The long outer tube of a bed actuator guides the nut, keeps it from turning and houses the limit switches. It takes no thrust, but 4.3 N m of torque from the nut at worst. Length between its neighbours: 558.5 mm. Yearly need: 20,000.

From the rod's axis, with y toward the switches:
- Nut: acetal, 37.3 mm across, 24 mm of full length, with four grooves at 45 degrees to y. They are 2.5 mm wide, down to a radius of 16.4 mm, at the front of this length, and by their draft 3.0 mm wide, down to 16.2 mm, at its rear.
- Rod bush at the front: 37.58 mm across.
- Housing pilot at the rear: 33.2 mm across, 2.5 mm long.
- Circuit board: 22 x 1.6 mm, full length, near face at y = 31.3. Limit switches 6.5 mm wide stand on it, in to y = 21.6, and their pins come through to y = 34.8. Switch levers 3.6 mm wide reach from it to the nut. Sockets stand behind it to y = 40.9, within 37 mm of the rear end.
- End pieces: 3.5 mm tapping screws at y = 24.5, 7 mm to each side, at both ends.

An O-ring seals round the outside.

Every neighbour but the sockets wants the same section over the whole length, so this is an extrusion. At 20,000 a year we use 11 km of it, which pays for our own die. 6063-T6 is light and extrudes with a 1.2 mm wall.

The bore is 37.6 mm and guides both nut and bush. An extruded bore of this size can be some 0.2 mm over or under, so that a bush of 37.58 mm for every tube would be up to 0.18 mm too big and jam, or sit loose with up to 0.22 mm of play. Tubes of one batch differ too, so each is gauged at its front end, 20 mm deep, with plugs in steps of 0.05 mm that are grooved for the ribs, and marked with the largest that goes in. Of the bush's designer we ask bushes turned 0.02 mm under each plug that a batch needs, from 37.38 to 37.78 mm. They are turned anyway, and their moulding is 37.9 mm across where it is thinnest. This leaves each bush 0.02 to 0.07 mm of play. Four ribs, 2 mm wide, reach in to a radius of 16.7 mm. At 4.3 N m each takes 4,300 / (4 x 17.7) = 61 N. Spread over the nut's 24 mm that would be 1.3 MPa, but the draft of the grooves puts the load near their front end first. On 5 mm of length it is 61 / (5 x 1.95) = 6.3 MPa, about a tenth of acetal's yield strength. Their tips also centre the tube on the housing's pilot.

Behind the bore lies a chamber with slots for the board, 0.3 mm wider than its thickness. A 4.6 mm opening lets the levers through to the nut. Two open 2.8 mm ports take the screws at either end, with no tapping.

Only the sockets need a cut: the chamber's back is milled away over the first 42.5 mm, leaving 1.5 mm lips behind the board. The outline has rounded corners for the O-ring, and is powder coated. Both ends are plugged for this, since a coat of 0.06 mm or more in the bore would keep out the bush, which has at most 0.035 mm all round.

The part in build123d (millimetres):

```python
"""Guide tube. X is the brief's y, toward the switches; Z runs forward along the rod's axis from the tube's rear end."""

import math
from functools import cache
from build123d import *

PLATE_X = 90
PLATE_T = 1.5
FLANGE_X = TUBE_X = PLATE_X + PLATE_T
TUBE_END_X = 650
TUBE_R, TUBE_WALL, CHAMBER_HALF, CHAMBER_BACK = 20, 1.2, 12.8, 37.2  # the switch chamber at the back
BORE_R = TUBE_R - TUBE_WALL  # nominal: each tube is gauged, and gets a bush turned to suit
RIB_R = 16.7
RIB_W = 2
LEVER_SLOT = 4.6
BEAD_ANGLE, BEAD_R, BEAD_DEPTH = 7.5, 3, 0.15
PORTS = [(24.5, 7), (24.5, -7)]
PORT_D = 2.8
PORT_R = 2.6
NOTCH_END_X, NOTCH_LIP = 134, 1.5  # the chamber's back is cut away round the sockets, down to the lips that back the board
BOARD_Y = 31.3
BOARD_T = 1.6
BOARD_W = 22


def polar(radius, angle):
    return radius * math.cos(math.radians(angle)), radius * math.sin(math.radians(angle))


def sharp_corners(sketch):
    """The vertices at which an outline turns."""
    edges = sketch.edges()
    ways = lambda v: [e.tangent_at(k) for e in edges for k in (0, 1) if (e.position_at(k) - Vector(v)).length < 1e-4]
    return [v for v in sketch.vertices() if len(w := ways(v)) == 2 and w[0].cross(w[1]).length > 0.05]


def keyhole(grow=0.0, grow_back=None, flare=0.0):
    """The guide tube's outline, a circle with the switch chamber at its back, grown or shrunk."""
    back = CHAMBER_BACK + (grow if grow_back is None else grow_back)
    with BuildSketch() as outline:
        Circle(TUBE_R + grow + flare)
        Rectangle(back, 2 * (CHAMBER_HALF + grow), align=(Align.MIN, Align.CENTER))
        fillet(outline.vertices().group_by(Axis.X)[-1], 4 + grow)
        fillet(sharp_corners(outline), 8 - grow)
    return outline.sketch


def tube_ribs(play=0.0):
    """The guide tube's four ribs, which keep the nut from turning."""
    with BuildSketch() as ribs:
        with PolarLocations(RIB_R - play, 4, start_angle=45):
            Rectangle(TUBE_R - RIB_R + play, RIB_W + 2 * play, align=(Align.MIN, Align.CENTER))
    return ribs.sketch


@cache
def tube_section():
    inner_half, inner_back = CHAMBER_HALF - TUBE_WALL, CHAMBER_BACK - TUBE_WALL
    with BuildSketch() as room:
        # The chamber, with slots for the board
        Rectangle(BOARD_Y - 1.6, 2 * inner_half, align=(Align.MIN, Align.CENTER))
        Rectangle(inner_back, BOARD_W - 1.6, align=(Align.MIN, Align.CENTER))
        with Locations((BOARD_Y + BOARD_T / 2 - 0.1, 0)):
            Rectangle(BOARD_T + 0.3, BOARD_W + 0.4)
        # The round bore that guides the nut and seats the bush, with its ribs and a slot for the switches' levers
        Circle(TUBE_R, mode=Mode.SUBTRACT)
        Circle(BORE_R)
        add(tube_ribs(), mode=Mode.SUBTRACT)
        Rectangle(TUBE_R + 1, LEVER_SLOT, align=(Align.MIN, Align.CENTER))
        # Screw ports
        for y, z in PORTS:
            with Locations((y, z)):
                Circle(PORT_R, mode=Mode.SUBTRACT)
            with Locations((y, z * 1.5)):
                Rectangle(2, 4, mode=Mode.SUBTRACT)
            with Locations((y, z)):
                Circle(PORT_D / 2)
            with Locations((y, z * 0.7)):
                Rectangle(PORT_D / 2, 4)
        fillet(sharp_corners(room), 0.4)
    with BuildSketch() as section:
        add(keyhole())
        with Locations(*[polar(TUBE_R + BEAD_R - BEAD_DEPTH, 180 + way * BEAD_ANGLE) for way in (1, -1)]):  # two faint lines along the side away from the switches
            Circle(BEAD_R, mode=Mode.SUBTRACT)
        add(room.sketch, mode=Mode.SUBTRACT)
    return section.sketch


with BuildPart() as tube:
    extrude(tube_section(), amount=TUBE_END_X - TUBE_X)
    with Locations((BOARD_Y + BOARD_T + NOTCH_LIP, 0, 0)):
        Box(10, 2 * TUBE_R, NOTCH_END_X - TUBE_X, align=(Align.MIN, Align.CENTER, Align.MIN), mode=Mode.SUBTRACT)

result = tube.part
```
